- Hand lever that locks a drone's folding arm by pushing a link past centre.
- Datum: the lever's pivot; x along the closed lever toward the hand, y away from the arm.
- Pivot: 6 mm pin through two fixed ears, 34 mm over their outsides.
- Link: ends in a 9 mm cross barrel, 28 mm long, at (85, −4). It loads the lever with 900 N.
- The arm's lug, 25 mm wide, stands inside the lever at x = 26. Its top, at y = 9.8, stops the lever's web 3° past centre. A keeper 20 mm wide stands inside near the hand end.
- Safety catch: turns on a 3 mm pin at (106, 0.5). Its spring, 5.5 mm across, stands at x = 119.5 and needs a seat at y = 4.5.
- Worked by a gloved hand, outdoors, among farm chemicals.
- 4,000 a year.

Ears, lug, link and keeper all lie inside the closed lever, so it has to be a channel. It is 45 mm wide at the pivot, to clear the ears, and narrows to 30 mm at the hand, where less has to fit inside. The web is 3.5 mm thick, and 2.2 mm where it turns into the finger lip.

The channel opens toward the arm and has 1° of draft, so it leaves a die in one straight pull. I cast it in A380. At the link each cheek is about 4 mm thick, but the barrel reaches only 3.2 mm into it, and its end chamfer takes 0.5 of that: 450 N on 2.7 × 9 mm is 18.5 MPa of bearing pressure, which A380 bears easily.

The three pin holes are reamed in line through both cheeks in a jig, which keeps the link square. A small cast peg on the web centres the catch's spring. Beyond the catch the web turns outward into a lip for the fingers. Powder coat protects the casting, except in the reamed holes, which stay bare; the pins and the barrel go in with grease, to keep wet chemicals out from between steel and aluminium.

The model, in build123d:

```python
"""Latch lever. The origin is the axis of the arm's hinge pin; the lever's pivot, which is the brief's datum, lies at (22, 56)."""

import math
from functools import cache
from build123d import *

CUT, COMMON = Mode.SUBTRACT, Mode.INTERSECT
LEVER_PIN_D = 6
BARREL_D = 9
LEVER_PIVOT = (22, 56)
LINK_HEAD = (107, 52)
CATCH_PIVOT = (128, 56.5)
LEVER_HALF = 22.5
LEVER_WEB = 3.5
EAR_HALF = 17
SPRING_AT = 141.5
SPRING_FOOT = 51
SPRING_FITTED = 9.5


def along(y):
    """Sketch plane with x and z as its axes, facing -y."""
    return Plane.XZ.offset(-y)


def outline(points, plane=Plane.XY):
    """A polygon; a third number rounds that corner."""
    if sum(a[0] * b[1] - b[0] * a[1] for a, b in zip(points, points[1:] + points[:1])) < 0:
        points = points[::-1]
    face = Face(Wire.make_polygon([p[:2] for p in points]))
    for x, y, radius in (p for p in points if len(p) == 3):
        face = face.fillet_2d(radius, [min(face.vertices(), key=lambda v: math.hypot(v.X - x, v.Y - y))])
    return plane.location * face


def inset(points, by):
    """The polygon with every side moved inward."""
    sense = math.copysign(1, sum(a[0] * b[1] - b[0] * a[1] for a, b in zip(points, points[1:] + points[:1])))
    moved = []
    for a, b, c in zip(points[-1:] + points[:-1], points, points[1:] + points[:1]):
        m, n = (Vector(p[1] - q[1], q[0] - p[0]).normalized() * sense for p, q in ((a, b), (b, c)))
        step = (m + n) * (by / (1 + m.dot(n)))
        moved.append((b[0] + step.X, b[1] + step.Y))
    return moved


def drafted(points, z0, z1, draft, plane=Plane.XY):
    """A prism from z0 to z1 that narrows toward z1 by the draft angle."""
    far = inset(points, abs(z1 - z0) * math.tan(math.radians(draft)))
    return Solid.make_loft([outline(points, plane.offset(z0)).outer_wire(), outline(far, plane.offset(z1)).outer_wire()], ruled=True)


def rod(d, start, end, end_d=None):
    """A cylinder, or a cone, between two points."""
    run = Vector(end) - Vector(start)
    plane = Plane(Vector(start), z_dir=run)
    return Solid.make_cone(d / 2, end_d / 2, run.length, plane) if end_d else Solid.make_cylinder(d / 2, run.length, plane)


def post(d, at, z0, z1, draft=0):
    """An upright round boss or hole that narrows toward z1 by the draft angle."""
    return rod(d, (*at, z0), (*at, z1), d - 2 * abs(z1 - z0) * math.tan(math.radians(draft)) if draft else None)


LEVER_BACK = [(34, 65.8), (58, 65.8), (95, 59), (118, 59), (126, 60.5), (144.5, 60.5), (155, 74)]  # the inside of the web
LEVER_EDGE = [(146, 59), (134, 51), (124, 50), (114, 45.6), (100, 45.6), (86, 49), (24, 47.8), (16, 49.5), (13.5, 54), (14, 60), (20, 65)]


def lever_form(outset, wide, narrow, start, end, draft=1):
    """The lever seen from its back: wide at the pivot, narrow at the grip."""
    half = [(start, wide), (60, wide), (96, narrow), (end, narrow)] if start < 60 else [(start, narrow), (end, narrow)]
    return drafted([(x, z + outset) for x, z in half] + [(x, -z - outset) for x, z in half[::-1]], 0, -36, draft, along(42))


@cache
def make_latch_lever(cast=False):
    """A channel that pushes the link past centre."""
    with BuildPart() as room:
        add(lever_form(0, EAR_HALF + 0.9, 11, 0, 170))
        extrude(outline([(5, 40), (5, 75), (32, 75), *LEVER_BACK, (165, 75), (165, 40)]), 30, both=True, mode=COMMON)
    with BuildPart() as lever:
        add(lever_form(0, LEVER_HALF + 0.25, 15, 0, 170))
        extrude(outline([(x, y + LEVER_WEB) for x, y in LEVER_BACK[:-1]] + [(152.4, 76), LEVER_BACK[-1]] + LEVER_EDGE), 30, both=True, mode=COMMON)
        add(room.part, mode=CUT)
        add(rod(3.4, (SPRING_AT, SPRING_FOOT + SPRING_FITTED + 1, 0), (SPRING_AT, SPRING_FOOT + SPRING_FITTED - 2, 0), 3))
        if not cast:
            for at, d in ((LEVER_PIVOT, LEVER_PIN_D), (LINK_HEAD, BARREL_D), (CATCH_PIVOT, 3)):
                add(post(d, at, -30, 30), mode=CUT)
    return lever.part


result = make_latch_lever()
```
